- The housing at the end of a drone's arm. It carries the motor on top and a spray rod below. Datum: motor axis and arm axis; the arm comes from −x, z is up.
- Motor: an 88 mm base that seats at z = 12, with a 66.9 mm spigot 1.5 mm deep and four M3 threads at 38 mm radius, on the diagonals.
- Arm: a carbon tube, 35 mm outside, that ends at x = −51. The motor must stay upright on it and come off for repair. The leads leave it through a bush for a 20 mm hole.
- Inside: a speed controller, 56 × 40 × 14 mm, that needs cooling, with an 8 mm plug on top.
- Below: a rod flange with three M3 screws at 13.2 mm radius, evenly spaced with one toward +x, and a lamp with a 6 mm stem at x = −36.
- Loads: 150 N up and 5 N m about z.
- Rain and spray get in past the leads. 800 a year.

The controller's heat has to leave through the housing, so I mill the pod from aluminium 6061-T6. The controller lies flat on the 3.5 mm floor, at z = −16.5, in the downwash.

The cup is 88 mm across like the motor, with 2 mm walls. Four 9 mm bosses carry the motor screws from below. Their inner faces, 33.5 mm from the axis, also centre the motor's spigot, so no separate rim is needed. The pocket's corners have a 5.5 mm radius for the cutter.

The neck holds 46 mm of tube in a 35.1 mm bore. A 1.5 mm slit on one side and two M4 screws close it, so the pod comes off without breaking a bond. On the other side an M3 screw enters the tube and keeps the motor upright.

Water will get in, so a 4.5 mm drain goes through the floor at x = 37, on the outer side.

The part in CadQuery (millimetres):

```python
"""Motor pod."""

import math
import cadquery as cq

CLEAR = {3: 3.4, 4: 4.5, 5: 5.5, 6: 6.6}
CLAMP_PLAY = 0.1
LEAD_IN = 0.8
TUBE_D = 35
POD_D, POD_BOTTOM, POD_TOP = 88, -20, 12
POD_WALL, POD_FLOOR = 2, 3.5
NECK_D, NECK_START, NECK_END, NECK_HALF, NECK_CROWN, NECK_FILLET = 39.5, -97, -48, 21, 20, 7.5
NECK_SEAT, NECK_PAD, NECK_SCREW_X = -51, 4, -74
POD_EAR_Y, POD_EAR_Z, POD_EAR_END, POD_SCREW_Y, POD_SCREW_XS, POD_SPOT_D, POD_SPOT_Z = 30, 7, -66, 24.5, (-90, -75), 8, 6.5
SLIT_W, SLIT_SAW_D, SLIT_Y, SLIT_END = 1.5, 50, 40, -70
POD_WAY_D, POD_BOSS_D, POD_FILLET = 20, 9, 5.5
BASE_SCREW_R, BASE_SPOT_D, BASE_SPOT = 38, 6.5, 1
LAMP_STEM_X, LAMP_STEM_D = -36, 6
DRAIN_X, DRAIN_D = 37, CLEAR[4]  # water leaves by the floor before it reaches the phase plug
HOLDER_SCREW_R = 13.2


def polar(r, angle):
    return r * math.cos(math.radians(angle)), r * math.sin(math.radians(angle))


BASE_SCREW_ANGLES = (45, 135, 225, 315)
BASE_SCREWS = [polar(BASE_SCREW_R, a) for a in BASE_SCREW_ANGLES]
HOLDER_SCREWS = [polar(HOLDER_SCREW_R, a) for a in (0, 120, 240)]


def pod_blank():
    height = NECK_CROWN - POD_BOTTOM
    neck = cq.Workplane("XY", origin=(NECK_START, 0, POD_BOTTOM)).box(
        -NECK_START, 2 * NECK_HALF, height, centered=(False, True, False)
    )
    ear = cq.Workplane("XY", origin=(NECK_START, 0, POD_BOTTOM)).box(
        POD_EAR_END - NECK_START, POD_EAR_Y, height, centered=False
    )
    return (
        cq.Workplane("XY", origin=(0, 0, POD_BOTTOM))
        .circle(POD_D / 2)
        .extrude(height)
        .union(neck)
        .union(ear)
        .edges("|Z")
        .edges(cq.selectors.BoxSelector((NECK_START + 1, -NECK_HALF - 1, -POD_D), (-1, NECK_HALF + 1, POD_D)))
        .fillet(NECK_FILLET)
    )


def pod_pocket():
    """The round pocket, with filleted bosses for the base screws."""
    wall, boss = POD_D / 2 - POD_WALL, POD_BOSS_D / 2
    # centre of the fillet between wall and boss, for a boss on +x
    r, reach = wall - POD_FILLET, boss + POD_FILLET
    turn = math.degrees(math.acos((r**2 + BASE_SCREW_R**2 - reach**2) / (2 * r * BASE_SCREW_R)))
    x, y = polar(r, turn)
    # where that fillet meets the boss
    x, y = BASE_SCREW_R + (x - BASE_SCREW_R) * boss / reach, y * boss / reach
    boss_r, boss_turn = math.hypot(x, y), math.degrees(math.atan2(y, x))

    pocket = cq.Workplane("XY", origin=(0, 0, POD_BOTTOM + POD_FLOOR)).moveTo(*polar(wall, turn - 45))
    for a in BASE_SCREW_ANGLES:
        pocket = (
            pocket.threePointArc(polar(wall, a - 45), polar(wall, a - turn))
            .tangentArcPoint(polar(boss_r, a - boss_turn), relative=False)
            .threePointArc(polar(BASE_SCREW_R - boss, a), polar(boss_r, a + boss_turn))
            .tangentArcPoint(polar(wall, a + turn), relative=False)
        )
    return pocket.close().extrude(POD_D)


def neck_surround():
    """All around the neck: the clamp's ear on one side, and a pad for the locating screw on the other."""
    r = NECK_D / 2
    x, y = polar(r, math.degrees(math.atan2(NECK_PAD, NECK_HALF) + math.acos(r / math.hypot(NECK_PAD, NECK_HALF))))
    # centre of the fillet between neck and ear, and where it meets the neck
    fillet_y = POD_EAR_Z + NECK_FILLET
    fillet_x = math.sqrt((r + NECK_FILLET) ** 2 - fillet_y**2)
    meet_x, meet_y = fillet_x * r / (r + NECK_FILLET), fillet_y * r / (r + NECK_FILLET)
    return (
        cq.Workplane("YZ", origin=(NECK_START, 0, 0))
        .circle(POD_D)
        .moveTo(-x, y)
        .threePointArc((0, r), (meet_x, meet_y))
        .tangentArcPoint((fillet_x, POD_EAR_Z), relative=False)
        .lineTo(POD_EAR_Y, POD_EAR_Z)
        .lineTo(POD_EAR_Y, -POD_EAR_Z)
        .lineTo(fillet_x, -POD_EAR_Z)
        .tangentArcPoint((meet_x, -meet_y), relative=False)
        .threePointArc((0, -r), (-x, -y))
        .lineTo(-NECK_HALF, -NECK_PAD)
        .lineTo(-NECK_HALF, NECK_PAD)
        .close()
        .extrude(NECK_END - NECK_START)
    )


def drill(points, z, d, depth):
    """Round cutters from height z, upward if depth is positive."""
    return cq.Workplane("XY", origin=(0, 0, z)).pushPoints(points).circle(d / 2).extrude(depth)


above = cq.Workplane("XY", origin=(NECK_END, 0, POD_TOP)).box(
    2 * POD_D, 2 * POD_D, POD_D, centered=(False, True, False)
)
pod = pod_blank().cut(above).cut(neck_surround()).cut(pod_pocket())

# tube seat with its lead-in, and the way through to the pocket
seat_r = (TUBE_D + CLAMP_PLAY) / 2
bore = (
    cq.Workplane("XY")
    .polyline(
        [
            (NECK_START, 0),
            (NECK_START, seat_r + LEAD_IN),
            (NECK_START + LEAD_IN, seat_r),
            (NECK_SEAT, seat_r),
            (NECK_SEAT, POD_WAY_D / 2),
            (-POD_D / 4, POD_WAY_D / 2),
            (-POD_D / 4, 0),
        ]
    )
    .close()
    .revolve(360, (0, 0, 0), (1, 0, 0))
)
pod = pod.cut(bore)

# locating screw
pod = pod.cut(
    cq.Workplane("XZ", origin=(NECK_SCREW_X, -NECK_HALF, 0)).circle(3 / 2).extrude(-NECK_HALF / 2)
)

# clamp slit
pod = pod.cut(
    cq.Workplane("XY")
    .center(SLIT_END + NECK_START / 2, SLIT_Y)
    .slot2D(-NECK_START + SLIT_SAW_D, SLIT_SAW_D)
    .extrude(SLIT_W / 2, both=True)
)

# clamp screws
clamp_screws = [(x, POD_SCREW_Y) for x in POD_SCREW_XS]
pod = (
    pod.cut(drill(clamp_screws, POD_SPOT_Z, POD_SPOT_D, POD_D))
    .cut(drill(clamp_screws, POD_SPOT_Z, CLEAR[4], -POD_SPOT_Z))
    .cut(drill(clamp_screws, POD_SPOT_Z, 4, -NECK_D / 2))
)

# base screws
pod = pod.cut(drill(BASE_SCREWS, POD_BOTTOM, CLEAR[3], POD_D)).cut(
    drill(BASE_SCREWS, POD_BOTTOM, BASE_SPOT_D, BASE_SPOT)
)

# holes in the floor
for places, d in ((HOLDER_SCREWS, 3), ([(LAMP_STEM_X, 0)], LAMP_STEM_D), ([(DRAIN_X, 0)], DRAIN_D)):
    pod = pod.cut(drill(places, POD_BOTTOM + POD_FLOOR, d, -POD_FLOOR))

result = pod
```
